- Terminal box on the rear of a stepper motor, 20,000 a year, IP56, part of the earth path.
- Datum: its joint face on the motor and the shaft axis; +y is the cable side.
- Motor: 21.94 mm pilot, 2 mm high; four M3 threads on 56 × 28 mm; an O-ring, 74 × 2 mm, in the motor's face. Outline 85 mm square, corners relieved from (42.5, 26.6) to (29.4, 29.4).
- Three live posts, 1.14 mm square, come through at y = -30, 5.08 mm apart, and need 3 mm of air. Their header, 15.24 × 6.3 mm, stands 1 mm past the joint; the board's socket, 15.24 × 5.08 mm, hangs down to 2.5 mm from it.
- Circuit board 36 × 41 mm, centred at y = -13.5, underside at 10.5 mm, two M3 screws 28 mm apart.
- Cable gland M20 × 1.5, pointing to +y, 21 mm from the joint. Its hexagon is 22 mm across flats, with an 18 × 1.5 mm O-ring on its neck.
- Earth screws: M5 outside, M4 inside for a ring lug.
- Cover: four M3 screws on 46.8 × 77 mm, a 78 mm lip 3 mm deep, a foam gasket on the rim. Rim at most 45 mm from the joint.

Bosses, posts and walls all rise from one floor, which suits a die casting in A380. Floor and walls are about 3 mm, and the rim lies at 37.5 mm.

A gland seals only on a square face. A slide in the die forms the +y side, so that face needs no draft and runs flat at 42.3 mm from the axis. Behind it a pad thickens the wall to about 6.2 mm for the M20 thread. The gland's O-ring sits in a 20.4 mm recess, 1.8 mm deep, that the hexagon covers. The pad stops 3 mm short of the rim to let the cover's lip in.

The joint face is milled and left bare, so it carries earth and closes on the O-ring. The four housing screws lie inside that ring and need no seals. A 21 × 9 mm window clears the live posts.

The outer M5 hole is blind and so opens no way for water. A 0.3 mm deep patch round it is cut bare for contact. The flat ends at x = -24.2, by the housing's rounded corner, so the hole lies at x = -19: the screw's 9.2 mm washer has 0.6 mm to spare there, and at x = -22 it would overhang by 2.4 mm. The gland's pad is only 25 mm wide, which leaves 2 mm between it and the hole's boss, and 1.8 mm of metal beside the M5 thread. Two posts carry the board, and a boss in the corner takes the M4 lug.

The part in FreeCAD (millimetres):

```python
"""Terminal housing. Its joint face lies at z = 0; BOX_RIM, LENGTH and the heights ending in _Z count from the motor's mounting face, MOTOR_LENGTH before the joint."""

import math
import FreeCAD as App
import Part
from FreeCAD import Vector

BODY = 85
RELIEF_START = 26.6  # where a relief leaves the flat side
RELIEF_ROOT = 29.4
EAR_R = 4.5
RELIEF_R = 6
DRAFT_OUT = 0.7  # deep die-cast outer walls
DRAFT_IN = 3  # the window for the live posts
STOCK = 0.5  # left on the castings where they are machined
MOTOR_LENGTH = 97.5
BOX_RIM = 135
LENGTH = 140.5
PILOT_D = 22
TAP_LEAD = 0.3  # chamfer at a tapped hole's mouth
LEAD_IN = 0.5  # chamfer at the mouth of the pilot's bore
HEADER_Y = -30
BOX_FLOOR = 3
BOX_WALL = 3
COVER_BOSS_R = 5.4
BOX_DRAFT = 1
BOX_SCREW_PITCH = (56, 28)  # inside the O-ring
BOX_WINDOW = (21, 9)
M3_CLEAR = 3.4
COVER_SCREW_PITCH = (46.8, 77)
COVER_LIP_H = 3
GLAND_Z = LENGTH - 22
GLAND_THREAD = 20  # M20 x 1.5
GLAND_WALL = 6.5  # the length of the gland's thread
TOP_Y = 42.3  # the housing's top face, on the +y side, runs on flush from the motor's
O_RING_ROOM = (20.4, 1.8)  # squeezes the ring by a fifth onto the gland's neck
EARTH_X = -19  # keeps the screw's washer on the flat, which ends at -24.2
EARTH_Z = GLAND_Z - 12
EARTH_PATCH = (17, 12)
PATCH_DEPTH = 0.3
LUG_AT = (22.5, 21.5)  # inner earth point
LUG_Z = 113
BOARD_Y = -13.5
BOARD_Z = 108
BOARD_SCREW_PITCH = 28
COVER_TAP = (7, 9)
EARTH_TAP = (8.4, 10)
LUG_TAP = (8, 10)
BOX_L = BOX_RIM - MOTOR_LENGTH
PATCH_Y = TOP_Y - PATCH_DEPTH


def turned(point, angle):
    """A point of the XY plane, turned about the axis."""
    c, s = math.cos(math.radians(angle)), math.sin(math.radians(angle))
    return point[0] * c - point[1] * s, point[0] * s + point[1] * c


def lean(depth, angle):
    return depth * math.tan(math.radians(angle))


def body_corners():
    """The body's section as corners (x, y, radius), counter-clockwise."""
    quarter = [((BODY / 2, RELIEF_START), EAR_R), ((RELIEF_ROOT, RELIEF_ROOT), RELIEF_R), ((RELIEF_START, BODY / 2), EAR_R)]
    return [(*turned(point, 90 * k), r) for k in range(4) for point, r in quarter]


def rounded_polygon(points, z, inset=0):
    """A wire at height z through corners (x, y, radius), counter-clockwise, then offset inward by inset."""
    corners = [Vector(x, y, z) for x, y, r in points]
    arcs = []
    for k, corner in enumerate(corners):
        r = points[k][2]
        before = (corners[k - 1] - corner).normalize()
        after = (corners[(k + 1) % len(corners)] - corner).normalize()
        middle = (before + after).normalize()
        half = before.getAngle(after) / 2
        centre = corner + middle * (r / math.sin(half))
        convex = after.cross(before).z > 0
        radius = r - inset if convex else r + inset
        tangent = r / math.tan(half)
        start = centre + (corner + before * tangent - centre) * (radius / r)
        end = centre + (corner + after * tangent - centre) * (radius / r)
        arcs.append((start, centre - middle * radius, end))
    edges = []
    for k, arc in enumerate(arcs):
        edges.append(Part.Arc(*arc).toShape())
        edges.append(Part.LineSegment(arc[2], arcs[(k + 1) % len(arcs)][0]).toShape())
    return Part.Wire(edges)


def cast_room(wall, screws, boss):
    """The inside of a casting, as corners (x, y, radius): the body's section less a wall, and less a boss at each of four screws."""
    slope = math.atan2(RELIEF_ROOT - RELIEF_START, BODY / 2 - RELIEF_ROOT)
    flat, root = BODY / 2 - wall, RELIEF_ROOT - wall / (math.cos(slope) + math.sin(slope))
    x, y = screws[0] / 2 - boss, screws[1] / 2 - boss

    def flank(along):
        return root - (along - root) * math.tan(slope)

    quarter = [(flat, flank(flat), 2.5), (root, root, RELIEF_R + 1), (flank(y), y, 1.8), (x, y, boss - 1), (x, flat, 1.7)]
    half = quarter + [(-x, y, r) for x, y, r in reversed(quarter)]
    return half + [(-x, -y, r) for x, y, r in half]


def tapered_block(x, y, length, width, top, taper):
    """A block with corners rounded by 2, from the floor of the room up to top."""
    a, b = length / 2, width / 2
    corners = [(x + a, y + b, 2), (x - a, y + b, 2), (x - a, y - b, 2), (x + a, y - b, 2)]
    low = rounded_polygon(corners, BOX_FLOOR)
    high = rounded_polygon(corners, top, lean(top - BOX_FLOOR, taper))
    return Part.makeLoft([low, high], True, True)


def slot(length, width):
    """A slot's outline in the XY plane, centred, along x."""
    r = width / 2
    c = length / 2 - r
    return Part.Wire([
        Part.LineSegment(Vector(-c, -r, 0), Vector(c, -r, 0)).toShape(),
        Part.Arc(Vector(c, -r, 0), Vector(c + r, 0, 0), Vector(c, r, 0)).toShape(),
        Part.LineSegment(Vector(c, r, 0), Vector(-c, r, 0)).toShape(),
        Part.Arc(Vector(-c, r, 0), Vector(-c - r, 0, 0), Vector(-c, -r, 0)).toShape(),
    ])


def tapped_hole(d, pitch, thread, drilled):
    """A blind tapped hole down from z = 0, with the drill's point."""
    core = (d - pitch) / 2
    point = lean(core, 20)
    tip = Part.makeCone(0, core, point, Vector(0, 0, -drilled - point))
    drill = Part.makeCylinder(core, drilled - thread, Vector(0, 0, -drilled))
    tap = Part.makeCylinder(d / 2, thread - TAP_LEAD, Vector(0, 0, -thread))
    mouth = Part.makeCone(d / 2, d / 2 + TAP_LEAD, TAP_LEAD, Vector(0, 0, -TAP_LEAD))
    return tip.multiFuse([drill, tap, mouth]).removeSplitter()


BOX_TOP = App.Placement(Vector(0, TOP_Y, 0), App.Rotation(Vector(1, 0, 0), -90))  # the housing's top face, on the +y side; its y runs toward the joint


def box_core():
    """The room inside the terminal housing, round its pad, posts and bosses."""
    rim, post, lug = BOX_L + STOCK, BOARD_Z - MOTOR_LENGTH, LUG_Z - MOTOR_LENGTH
    pad, boss = BOX_L - COVER_LIP_H, EARTH_Z - MOTOR_LENGTH + 4.5
    corners = cast_room(BOX_WALL, COVER_SCREW_PITCH, COVER_BOSS_R)
    low = rounded_polygon(corners, BOX_FLOOR, lean(rim - BOX_FLOOR, BOX_DRAFT))
    room = Part.makeLoft([low, rounded_polygon(corners, rim)], True, True)
    # Pad for the gland's thread, 2 clear of the outer earth screw's boss
    room = room.cut(tapered_block(0, TOP_Y - GLAND_WALL + 4, GLAND_THREAD + 5, 8, pad, BOX_DRAFT))
    # Bosses for the outer and the inner earth screw, and posts for the board
    room = room.cut(tapered_block(EARTH_X - 2.75, PATCH_Y - EARTH_TAP[1] + 3.5, 14.5, 12, boss, 2))
    room = room.cut(Part.makeCone(4.9, 4.5, lug - BOX_FLOOR, Vector(*LUG_AT, BOX_FLOOR)))
    for x in (-BOARD_SCREW_PITCH / 2, BOARD_SCREW_PITCH / 2):
        room = room.cut(Part.makeCone(3.4, 3.1, post - BOX_FLOOR, Vector(x, BOARD_Y, BOX_FLOOR)))
    room = room.makeFillet(0.8, [e for e in room.Edges if e.CenterOfMass.z < BOX_FLOOR + 0.01])
    # Blends where the pad and the boss run into the wall
    edges = []
    for e in room.Edges:
        c = e.CenterOfMass
        if c.y > BODY / 2 - BOX_WALL - 0.7 and boss < c.z < pad + 0.01 and abs(c.x) < GLAND_THREAD / 2 + 4:
            edges.append(e)
    room = room.makeFillet(0.6, edges)
    edges = []
    for e in room.Edges:
        c = e.CenterOfMass
        if abs(c.z - boss) < 0.01 and c.x < EARTH_X + 1.5 and c.y > PATCH_Y - EARTH_TAP[1] - 1.4:
            edges.append(e)
    return room.makeFillet(0.6, edges)


def box_outside():
    """The terminal housing's skin. A slide forms its top face, which so needs no draft and seats the gland squarely."""
    rim, outline = BOX_L + STOCK, [(x, min(y, TOP_Y), r) for x, y, r in body_corners()]
    high = [Vector(x, y, rim) for x, y, r in outline]
    inset = lean(rim + STOCK, DRAFT_OUT)
    low = []
    for k, p in enumerate(high):
        last, following = high[k - 1], high[(k + 1) % len(high)]
        u, v = (p - last).normalize(), (following - p).normalize()
        before = 0 if last.y == p.y == TOP_Y else inset
        after = 0 if p.y == following.y == TOP_Y else inset
        move = (v * before - u * after) * (1 / u.cross(v).z)
        low.append(Vector(p.x + move.x, p.y + move.y, -STOCK))
    skin = Part.makeLoft([Part.makePolygon(low + low[:1]), Part.makePolygon(high + high[:1])], True, True)
    for radius in (EAR_R, RELIEF_R):
        edges = []
        for x, y, r in outline:
            if r == radius:
                corner = Vector(x, y, BOX_L / 2)
                edges.append(min(skin.Edges, key=lambda e: e.CenterOfMass.distanceToPoint(corner)))
        skin = skin.makeFillet(radius, edges)
    return skin


def grid(pitch):
    """Four points, centred on the axis."""
    return [(x, y) for x in (-pitch[0] / 2, pitch[0] / 2) for y in (-pitch[1] / 2, pitch[1] / 2)]


gland, earth = GLAND_Z - MOTOR_LENGTH, EARTH_Z - MOTOR_LENGTH
housing = box_outside().cut(box_core())

# Window for the header
spread = 2 * lean(BOX_FLOOR + STOCK, DRAFT_IN)
window_low = slot(*BOX_WINDOW).translated(Vector(0, HEADER_Y, -STOCK))
window_high = slot(BOX_WINDOW[0] + spread, BOX_WINDOW[1] + spread).translated(Vector(0, HEADER_Y, BOX_FLOOR))
housing = housing.cut(Part.makeLoft([window_low, window_high], True, True))
housing = housing.common(Part.makeBox(2 * BODY, 2 * BODY, BOX_L, Vector(-BODY, -BODY, 0)))

housing = housing.cut(Part.makeCylinder(PILOT_D / 2, BOX_FLOOR))
housing = housing.cut(Part.makeCone(PILOT_D / 2 + LEAD_IN, PILOT_D / 2, LEAD_IN))
for x, y in grid(BOX_SCREW_PITCH):
    housing = housing.cut(Part.makeCylinder(M3_CLEAR / 2, BOX_FLOOR, Vector(x, y, 0)))
for x in (-BOARD_SCREW_PITCH / 2, BOARD_SCREW_PITCH / 2):
    housing = housing.cut(Part.makeCylinder(3 / 2, BOX_L, Vector(x, BOARD_Y, 0)))
housing = housing.cut(tapped_hole(4, 0.7, *LUG_TAP).translated(Vector(*LUG_AT, LUG_Z - MOTOR_LENGTH)))
for x, y in grid(COVER_SCREW_PITCH):
    housing = housing.cut(tapped_hole(3, 0.5, *COVER_TAP).translated(Vector(x, y, BOX_L)))

# Gland port M20 x 1.5; the hexagon covers its O-ring recess
port, inward = Vector(0, TOP_Y, gland), Vector(0, -1, 0)
housing = housing.cut(Part.makeCylinder(GLAND_THREAD / 2, GLAND_WALL + 2, port, inward))
housing = housing.cut(Part.makeCylinder(O_RING_ROOM[0] / 2, O_RING_ROOM[1], port, inward))
housing = housing.cut(Part.makeCone(O_RING_ROOM[0] / 2 + TAP_LEAD, O_RING_ROOM[0] / 2, TAP_LEAD, port, inward))

# Bare patch and thread for the earth screw
patch = Part.Face(slot(*EARTH_PATCH)).extrude(Vector(0, 0, -PATCH_DEPTH))
patch_at = App.Placement(Vector(EARTH_X + (EARTH_PATCH[0] - EARTH_PATCH[1]) / 2, -earth, 0), App.Rotation())
housing = housing.cut(patch.transformed((BOX_TOP * patch_at).toMatrix()))
earth_at = App.Placement(Vector(EARTH_X, -earth, -PATCH_DEPTH), App.Rotation())
housing = housing.cut(tapped_hole(5, 0.8, *EARTH_TAP).transformed((BOX_TOP * earth_at).toMatrix()))

result = housing
Part.show(result)
```
